A drone's landing legs are tubes 9 mm in diameter with 1 mm walls, and they come off for packing. This part joins a tube to a nylon socket under the motor. The socket has an upright bore of 7.5 mm, 13 mm deep, flared at its mouth and open above, and a flat end face 18 mm across round it. The leg must push in and pull out by hand without tools, yet not drop off in flight. The longest leg stands 102.5 mm below that end face, and in a loaded landing its foot takes 57 N upwards and as much sideways. Used on grass and dust; 20,000 a year.

The worst place is where the part enters the socket: 57 N x 102.5 mm = 5.8 N m. A solid spigot of 7.4 mm sees 147 MPa from it, so 6061-T6 with a yield of 240 will do. Everything is round, so it is turned from bar and anodised.

The spigot is 14 mm long and uses the socket's whole depth. A groove for a 5 x 1.5 mm O-ring holds the leg by friction. It cuts the spigot to 5.1 mm, so I put it 11 mm up, near the tip, where little of the moment is left: about 104 MPa.

A neck 10.5 mm across makes the shoulder that passes the weight into the socket's face. Below it, a 13 mm collar takes the tube 17 mm deep in a 9.1 mm bore, with room for adhesive and a wall of nearly 2 mm.

The model, in CadQuery:

```python
"""Leg collar. z = 0 bears on the socket; an O-ring on the spigot holds the leg in."""

import cadquery as cq

SOCKET_BORE = 7.5
SPIGOT_D, SPIGOT_L, GROOVE_D, GROOVE_W, GROOVE_Z = SOCKET_BORE - 0.1, 14, 5.1, 2, 11  # the spigot bears on the socket's whole length, with its ring near the tip
NECK_D, NECK_L, COLLAR_D, COLLAR_L, COLLAR_DEPTH = 10.5, 6, 13, 20, 17
LEG_D = 9


def turned(corners):
    """A turned piece from its half section (radius, z)."""
    return cq.Workplane("XZ").polyline(corners).close().revolve(360, (0, 0), (0, 1))


r, foot = SPIGOT_D / 2, -NECK_L - COLLAR_L

result = turned([(0, SPIGOT_L), (r - 0.6, SPIGOT_L), (r, SPIGOT_L - 0.6), (r, GROOVE_Z + GROOVE_W / 2), (GROOVE_D / 2, GROOVE_Z + GROOVE_W / 2),
               (GROOVE_D / 2, GROOVE_Z - GROOVE_W / 2), (r, GROOVE_Z - GROOVE_W / 2), (r, 0), (NECK_D / 2, 0), (NECK_D / 2, -NECK_L),
               (COLLAR_D / 2, -NECK_L), (COLLAR_D / 2, foot + 0.3), (COLLAR_D / 2 - 0.3, foot), (LEG_D / 2 + 0.35, foot), (LEG_D / 2 + 0.05, foot + 0.3),
               (LEG_D / 2 + 0.05, foot + COLLAR_DEPTH), (0, foot + COLLAR_DEPTH)])
```
